One side of a robot's wrist holds two meshing gears in a grease room, and we need its lid. The datum is the bend axis on the housing's flat face; the second gear's axis is 90 along x.

The face is a taut outline round two circles, radius 68 at the datum and 62 at the second axis. The room behind is a slot of 49 radius. There are eight M5 threads: four at radius 58 round the datum, at 80°, 150°, 210° and 280°; four at radius 55 round the second axis, at ±35° and ±90°. The shafts end 1 below the face.

Grease must go in and out through the lid by M8 plugs, 8 long. Liquid gasket closes the joint, and thread sealant seals and locks the screws and plugs. The wrist works among bottles and hoses, so nothing may catch. Splash; light weight counts. 120 a year.

Nothing may catch and weight counts, so the lid is a smooth plate of 6061-T6 with the housing's own outline. It is laser cut, then finished on the mill and painted.

The thickness is 10. An 8 long grease plug then sits fully in its thread and can't reach the gears. The M5 heads are 5 high and sit in counterbores 6 deep, so they end 1 below the flat top, with 4 of metal left under them. The inner side stays flat, because the shafts already stop 1 short of it.

The two grease holes lie midway between the axes, 32 to either side, so fresh grease enters on one side of the mesh and old grease leaves on the other.

The outer edge is rounded by 5 so that hoses slide off. Round the smaller end the screws stand only 7 from the edge, so their counterbores cut into the rounding. I accept the cut, but its lip drops to 1 below the flat top. In counterbores only 5 deep those four heads would stand 1 above the lip, and a hose could catch there. That is why all eight go 6 deep: no head then stands above its lip.

The model, in CadQuery:

```python
"""Wrist cover."""

import math
import cadquery as cq

CLEARANCE = {5: 5.5}
COUNTERBORE = {5: 10}


def polar(radius, angle):
    return radius * math.cos(math.radians(angle)), radius * math.sin(math.radians(angle))


CHEEK_MODULE, CHEEK_GEAR_Z = 1.5, 60
CROSS_X = CHEEK_MODULE * CHEEK_GEAR_Z
CHEEK_R = 68
CHEEK_END_R = 62
WRIST_COVER_SPOTS = [polar(58, a) for a in (80, 150, 210, 280)] + [(CROSS_X + polar(55, a)[0], polar(55, a)[1]) for a in (-90, -35, 35, 90)]
WRIST_COVER_T, WRIST_COVER_EDGE = 10, 5
COVER_HOLE_SIZE, COVER_HOLE_SUNK = 5, 6  # 1 deeper than the heads are high: the rounded edge lowers the lip by 1
COVER_PLUG_SPOTS = [(CROSS_X / 2, v) for v in (32, -32)]  # grease in and out
COVER_PLUG_SIZE = 8


def cheek_outline():
    """The taut outline round the two circles of the cheek."""
    normal = math.degrees(math.acos((CHEEK_R - CHEEK_END_R) / CROSS_X))
    u, v = polar(CHEEK_R, normal)
    end_u, end_v = polar(CHEEK_END_R, normal)
    return (
        cq.Workplane("XY")
        .moveTo(u, v)
        .threePointArc((-CHEEK_R, 0), (u, -v))
        .lineTo(CROSS_X + end_u, -end_v)
        .threePointArc((CROSS_X + CHEEK_END_R, 0), (CROSS_X + end_u, end_v))
        .close()
    )


cover = cheek_outline().extrude(WRIST_COVER_T)
cover = cover.faces(">Z").edges().fillet(WRIST_COVER_EDGE)
cover = (
    cover.faces(">Z")
    .workplane(origin=(0, 0, WRIST_COVER_T))
    .pushPoints(WRIST_COVER_SPOTS)
    .cboreHole(CLEARANCE[COVER_HOLE_SIZE], COUNTERBORE[COVER_HOLE_SIZE], COVER_HOLE_SUNK)
)

# Threads stand at their major diameter.
cover = (
    cover.faces(">Z")
    .workplane(origin=(0, 0, WRIST_COVER_T))
    .pushPoints(COVER_PLUG_SPOTS)
    .hole(COVER_PLUG_SIZE)
)

result = cover
```
